If the shoulder drive of our palletizing arm runs away, two urethane buffers catch the arm. This part holds them and leads the blow into the turret.

Datum: the shoulder axis and the arm's middle plane. The turret offers a flat pad that faces rearward, 130 mm behind the axis. It is 108 mm high, centred 13 mm above the axis, and spans 24 mm on one side of the middle plane to 52 mm on the other, the arm's side.

Both buffers are 63 mm across with M10 x 14 studs. The front one's seat is centred 139 mm behind the axis, 8 below it and 92 out, facing forward and 47.5° down; it takes 47 kN. The rear one's is 164 behind, 37 above and 108 out, facing forward and 42.5° up; it takes 51 kN.

The block comes off whenever the motor below it is changed. 300 a year.

Both seats hang out beyond the pad, so the part is a bracket under hard blows. Ductile iron yields before it cracks, and sand casting gives the skewed head and its ribs in one piece.

The rear blow is the worse. Of its 51 kN, 38 pulls the block off the pad and 34 pushes it down. Four M12 screws on 48 x 70 mm take the pull. It acts 94 mm to one side of their middle and 24 above it, and the push acts 34 mm behind the pad, so the block also tilts: the worst screw carries 9 + 37 + 15, or some 61 kN. The screws must be class 12.9, which bears 82 kN; class 8.8 bears only 49. Two 16 mm dowels, 70 mm apart, take the push. It acts 94 mm to one side of them, so with the twist each carries about 49 kN, or some 240 MPa in shear, which hardened dowels stand. The dowel holes are reamed 0.03 mm over size, so the block slips off and returns to its place.

The foot is about 25 mm thick once its pad face is milled, and spot-faced to 22 under the screw heads. A 40 mm wide rib, reaching 58 mm back from the pad, and a 16 mm gusset tie the head to it. The mould parts 56 mm out from the arm's middle plane, and the draft runs both ways from there. Pad face and buffer seats are milled, and each seat is tapped M10, 17 mm deep.

The model, in CadQuery:

```python
"""Stop block. Carries the shoulder's two buffers and leads their blow into the turret. At full speed and load the rear one stops the arm
before it hits what stands behind it on the turret, the front one within 11 degrees. The block comes off before the motor below it is
lifted out.

The origin is on the floor, on the turret's own axis: x runs rearward, y from the arm's middle plane out to the arm's side, z up.
The shoulder axis is at x = -200, z = 478."""

from math import cos, radians, sin
import cadquery as cq

PITCH = {3: 0.5, 4: 0.7, 5: 0.8, 6: 1, 8: 1.25, 10: 1.5, 12: 1.75}  # ISO 261 coarse
TAP_DRILL = {3: 2.5, 4: 3.3, 5: 4.2, 6: 5, 8: 6.8, 10: 8.5, 12: 10.2}
CLEAR = {3: 3.4, 4: 4.5, 5: 5.5, 6: 6.6, 8: 9, 10: 11, 12: 13.5, 16: 18}  # ISO 273
DRAFT, STOCK = 1.2, 3  # sand castings: degrees, and metal left for machining
DOWEL_PLAY = 0.03  # what the holes of a piece that slips over two fixed dowels are reamed over size


def corners(w, h, about=(0, 0)):
    return [(about[0] + i * w / 2, about[1] + j * h / 2) for i, j in ((1, 1), (-1, 1), (-1, -1), (1, -1))]


def link_plane(joint, angle, y=0):
    """A link's plane: x at that angle in the arm's plane, z along +y."""
    return cq.Plane(
        cq.Vector(joint[0], y, joint[1]),
        cq.Vector(cos(radians(angle)), 0, sin(radians(angle))),
        cq.Vector(0, 1, 0),
    )


SHOULDER = (-200, 478)  # x, z
ARM_ANGLE = 47.5
# d, height, thread, stud: urethane on a steel disc with a stud
FRONT_BUFFER = (63, 63, 10, 14)
REAR_BUFFER = (63, 32, 10, 14)
FRONT_SEAT, REAR_SEAT, SEAT_CUTTER, STOP_LIP = (88, 108, 92), (138, 96, 108), 20, 8
STOP_HEAD = [(83, 75, 3), (101, 75, 3), (101, 91, 6), (172, 91, 3), (172, 101, 3), (127, 142, 6), (83, 142, 3)]  # as cast
STOP_PAD, STOP_PAD_SIZE, STOP_SCREW_PITCH, STOP_DOWEL = (-70, 14, 491), (76, 108), (48, 70), (16, 40)
STOP_FOOT = 22
STOP_RIB = (58, 40)
STOP_GUSSET = (62, 62, 16)
STOP_PARTING = 56
STOP_END = 140
STOP_PAD_NEAR = STOP_PAD[1] - STOP_PAD_SIZE[0] / 2

REAR_LIMIT = link_plane(SHOULDER, ARM_ANGLE)
STOP_SCREWS = corners(*STOP_SCREW_PITCH)
STOP_DOWELS = [(0, STOP_SCREW_PITCH[1] / 2), (0, -STOP_SCREW_PITCH[1] / 2)]


def outline(points):
    """A polygon of (x, y, fillet), counterclockwise."""
    sketch = cq.Sketch().polygon([p[:2] for p in points + points[:1]])
    for x, y, radius in points:
        sketch = sketch.reset().vertices(cq.selectors.NearestToPointSelector((x, y, 0))).fillet(radius)
    return sketch.reset()


def buffer_hole(b, spot, normal):
    """The tapped hole for a buffer's stud, with its drill point. The spot is in the rear limit's plane."""
    _, _, thread, stud = b
    r, depth = thread / 2, stud + 3
    drill_r, drill_depth = TAP_DRILL[thread] / 2, depth + 2.5 * PITCH[thread]
    cutter = (
        cq.Workplane("XZ")
        .polyline([
            (0, 0), (r, 0), (r, -depth), (drill_r, -depth), (drill_r, -drill_depth),
            (0, -drill_depth - 0.6 * drill_r),
        ])
        .close()
        .revolve(360, (0, 0), (0, 1))
    )
    seat = cq.Plane(REAR_LIMIT.toWorldCoords(spot), cq.Vector(0, 1, 0), normal)
    return cq.Workplane(obj=cutter.val().moved(cq.Location(seat)))


def stop_block_casting():
    (x, _, z), half, (rib, rib_width) = STOP_PAD, STOP_PAD_SIZE[1] / 2, STOP_RIB
    back = x + STOP_FOOT + STOCK + 0.5
    edge = [(x - STOCK - 1, half, 3), (back, half, 3), (back, rib_width / 2, 3), (x + rib, rib_width / 2, 6)]
    foot = (
        cq.Workplane("XZ", origin=(0, STOP_PARTING, 0))
        .placeSketch(outline([(along, z + s * up, radius) for s in (-1, 1) for along, up, radius in edge[::-s]]))
        .extrude(STOP_PARTING - STOP_PAD_NEAR, taper=DRAFT)
    )
    head = (
        cq.Workplane(REAR_LIMIT)
        .workplane(offset=STOP_PARTING)
        .placeSketch(outline(STOP_HEAD))
        .extrude(STOP_END - STOP_PARTING, taper=DRAFT)
    )
    length, height, thickness = STOP_GUSSET
    middle = (z + half - height / 2, x - STOCK - 1 + length / 2)
    gusset = (
        cq.Workplane("ZX", origin=(0, STOP_PARTING, 0))
        .placeSketch(outline([(*p, 3) for p in corners(height, length, middle)]))
        .extrude(thickness, taper=DRAFT)
    )
    return foot.union(head).union(gusset)


FRONT_SEAT_END, REAR_SEAT_END = (seat[2] - (b[0] + 1) / 2 for seat, b in ((FRONT_SEAT, FRONT_BUFFER), (REAR_SEAT, REAR_BUFFER)))

pad = cq.Workplane("YZ", origin=STOP_PAD)
pad_cut = pad.rect(STOP_PAD_SIZE[0] + 4, STOP_PAD_SIZE[1] + 2).extrude(-2 * STOCK)
front_cut = (
    cq.Workplane(REAR_LIMIT)
    .workplane(offset=FRONT_SEAT_END)
    .center(FRONT_SEAT[0] - SEAT_CUTTER / 2, FRONT_SEAT[1])
    .rect(SEAT_CUTTER, 2 * FRONT_BUFFER[0])
    .extrude(STOP_END)
)
rear_cut = (
    cq.Workplane(REAR_LIMIT)
    .workplane(offset=REAR_SEAT_END)
    .center(FRONT_SEAT[0] + STOP_LIP + REAR_BUFFER[0], REAR_SEAT[1] - REAR_BUFFER[0] / 2)
    .rect(2 * REAR_BUFFER[0], REAR_BUFFER[0])
    .extrude(STOP_END)
    .edges("|Y")
    .fillet(SEAT_CUTTER / 2)
)

screws = pad.pushPoints(STOP_SCREWS).circle(CLEAR[12] / 2).extrude(STOP_FOOT + STOCK + 2)
dowels = pad.pushPoints(STOP_DOWELS).circle((STOP_DOWEL[0] + DOWEL_PLAY) / 2).extrude(STOP_FOOT + STOCK + 2)
heads = pad.workplane(offset=STOP_FOOT).pushPoints(STOP_SCREWS).circle(21 / 2).extrude(STOCK + 1)

result = (
    stop_block_casting()
    .cut(pad_cut)
    .cut(front_cut)
    .cut(rear_cut)
    .cut(screws)
    .cut(dowels)
    .cut(heads)
    .cut(buffer_hole(FRONT_BUFFER, FRONT_SEAT, -REAR_LIMIT.xDir))
    .cut(buffer_hole(REAR_BUFFER, REAR_SEAT, -REAR_LIMIT.yDir))
)
```
